The output shaft of a small servo turns ±90 degrees and passes 1.57 N m from an 18-tooth pinion (module 0.4, shift +0.25, 10.8 mm away, z = 1.6 to 5.1 mm) to a 20 mm arm on a 25-tooth spline, 5.9 mm across, z = 12.5 to 16.3, with an M3 screw in its end. Measured from its lower face, it turns with the outer ring of a 5 x 11 x 3 bearing at z = 0 to 3, with the inner ring of a 6 x 10 x 3 bearing at z = 7.8 to 10.8, and with a 4.2 x 3.0 x 2.5 sensor coupler from z = 3.2; a 6 mm O-ring rubs on it above the upper bearing. The ratio is 2:1, the case's outer face lies 8.7 mm from the axis, a neighbouring wheel of 7.38 mm radius turns 10.8 mm away at z = 5.1 to 7.4, and spray reaches the shaft's end. We build 50,000 a year.

A ratio of 2:1 on 10.8 mm centres means 36 teeth of module 0.4. A shift of -0.25 matches the pinion and keeps the tips at 7.5 mm radius, which leaves 1.2 mm for the case wall and its clearance.

The spline ends against the 5.99 mm journal, so a hob has no run-out there. I metal injection mould the piece in case-hardening steel with the spline in it, then hob the wheel and tap the M3 while it is soft, case-harden it 0.1 mm deep with the thread masked, and grind the bearing seats last. The teeth need that hard case, and a tap would not cut it. Nickel keeps rust off the exposed end.

The lower bearing sits inside the wheel, in a skirt 13.0 mm across. That is just under the 13.2 mm root circle, so the wheel's hob passes over it.

Above the wheel a 6.5 mm collar gives the upper bearing its shoulder and clears the neighbouring wheel by 0.15 mm. The weakest section in torsion is the spline round the thread: 16 x 1570 x 5.25 / (π x (5.25⁴ - 3⁴)) = 62 MPa, which is low for steel.

The part in CadQuery (millimetres):

```python
"""Output gear. moulded: as it leaves the furnace, with a plain rim, stock on its bearing seats and no thread."""

import cadquery as cq
import math

spline_z = 29.6
tip_z = 33.4
tip_chamfer = 0.45
spline_teeth, spline_d, spline_root_d, spline_land = 25, 5.9, 5.25, 0.1
horn_thread, horn_thread_depth, horn_drill_d, horn_drill_depth = 3, 5.5, 2.5, 7.0
collar_d, journal_d, skirt_d, pocket_relief_d, pocket_relief_h = 6.5, 5.99, 13.0, 9.0, 0.2
output_wheel = (0.4, 36, -0.25, 0.01)
pressure_angle = 20
wheel_gap = 0.4
first_z, first_t, second_t, output_face, third_t = 15.7, 1.0, 1.2, 3.1, 2.3
output_teeth_z = 18.5
seat_lead_in = 0.3
lead_in = 0.15
grind_stock = 0.06
lower_bearing = (5, 11, 3)
bearing_press = 0.01
coupler_l, coupler_w, coupler_h, coupler_r, coupler_press = 4.2, 3.0, 2.5, 1.0, 0.06


def pitch_r(gear):
    return gear[0] * gear[1] / 2


def tip_r(gear):
    return pitch_r(gear) + gear[0] * (1 + gear[2])


second_z = output_z = first_z + first_t + wheel_gap
third_pinion_z = second_z + second_t + wheel_gap
output_top = third_pinion_z + output_face
third_z = output_top + wheel_gap
third_top = third_z + third_t
upper_bearing_z = third_top + wheel_gap
coupler_z = output_z + lower_bearing[2] + pocket_relief_h


def level(z):
    return cq.Workplane("XY", origin=(0, 0, z))


def polar(r, angle):
    return r * math.cos(angle), r * math.sin(angle)


def gear_plan(plan, gear, cut_to=None):
    """Involute teeth with rounded roots, one tooth on +x; cut_to is a diameter that they are turned down to."""
    module, teeth, shift, backlash = gear
    pitch, pressure = pitch_r(gear), math.radians(pressure_angle)
    base, root, tip = pitch * math.cos(pressure), pitch - module * (1.25 - shift), cut_to / 2 if cut_to else tip_r(gear)
    involute = lambda a: math.tan(a) - a
    at_base = (module * (math.pi / 2 + 2 * shift * math.tan(pressure)) - backlash) / (2 * pitch) + involute(pressure)
    half = lambda r: at_base - involute(math.acos(min(base / r, 1)))
    foot, step = root + 0.2 * module, 2 * math.pi / teeth
    radii = [foot + (tip - foot) * k / 4 for k in range(5)]
    plan = plan.moveTo(*polar(foot, -half(foot)))
    for middle in (k * step for k in range(teeth)):
        plan = (
            plan.spline([polar(r, middle - half(r)) for r in radii[1:]], includeCurrent=True)
            .threePointArc(polar(tip, middle), polar(tip, middle + half(tip)))
            .spline([polar(r, middle + half(r)) for r in reversed(radii[:-1])], includeCurrent=True)
            .threePointArc(polar(root, middle + step / 2), polar(foot, middle + step - half(foot)))
        )
    return plan.close()


def turned(*points):
    """A half section through (radius, z) points, revolved about z."""
    return cq.Workplane("XZ").polyline(points).close().revolve(360, (0, 0, 0), (0, 1, 0))


moulded = False

stock, thread_d = (grind_stock, horn_drill_d) if moulded else (0, horn_thread)
pocket_r, pocket_h, journal_r = (lower_bearing[1] - bearing_press) / 2 - stock, lower_bearing[2], journal_d / 2 + stock
skirt_h, wheel_top, collar_top, spline_foot, tip, mouth = (z - output_z for z in (output_teeth_z, output_top, upper_bearing_z, spline_z, tip_z, coupler_z))

# Spline
step, land = 2 * math.pi / spline_teeth, spline_land / spline_d
tooth = ((spline_d, -land), (spline_d, land), (spline_root_d, step / 2 - land), (spline_root_d, step / 2 + land))
gear = (
    level(spline_foot)
    .polyline([polar(d / 2, k * step + angle) for k in range(spline_teeth) for d, angle in tooth])
    .close()
    .extrude(tip - spline_foot)
    .cut(turned((spline_d / 2 - tip_chamfer, tip), (spline_d / 2 + tip_chamfer, tip - 2 * tip_chamfer), (spline_d / 2 + tip_chamfer, tip)))
)

# Wheel, skirt, collar and journal
rim = level(skirt_h)
rim = rim.circle(tip_r(output_wheel)) if moulded else gear_plan(rim, output_wheel)
wheel = rim.extrude(wheel_top - skirt_h)
skirt = turned((0, 0), (skirt_d / 2 - 0.02, 0), (skirt_d / 2, skirt_h), (0, skirt_h))
journal = turned((0, wheel_top), (collar_d / 2 + 0.02, wheel_top), (collar_d / 2, collar_top), (journal_r + stock / 2, collar_top),
                 (journal_r, spline_foot - lead_in), (spline_d / 2 + 0.01, spline_foot), (0, spline_foot))
gear = wheel.union(skirt).union(journal).union(gear)

# Horn screw's thread
gear = gear.cut(turned((0, tip), (horn_thread / 2 + lead_in, tip), (thread_d / 2, tip - lead_in - (horn_thread - thread_d) / 2), (thread_d / 2, tip - horn_thread_depth),
                       (horn_drill_d / 2 - 0.01, tip - horn_thread_depth), (horn_drill_d / 2 - 0.03, tip - horn_drill_depth), (0, tip - horn_drill_depth - 0.5)))

# Pocket for the lower bearing, and the coupler's seat
gear = gear.cut(turned((0, 0), (pocket_r + stock + seat_lead_in, 0), (pocket_r, seat_lead_in + stock), (pocket_r, pocket_h),
                       (pocket_relief_d / 2, pocket_h), (pocket_relief_d / 2, mouth), (0, mouth)))
coupler_seat = (
    level(mouth)
    .rect(coupler_l - coupler_press, coupler_w - coupler_press)
    .extrude(coupler_h)
    .edges("|Z")
    .fillet(coupler_r - coupler_press / 2)
)
result = gear.cut(coupler_seat)
```
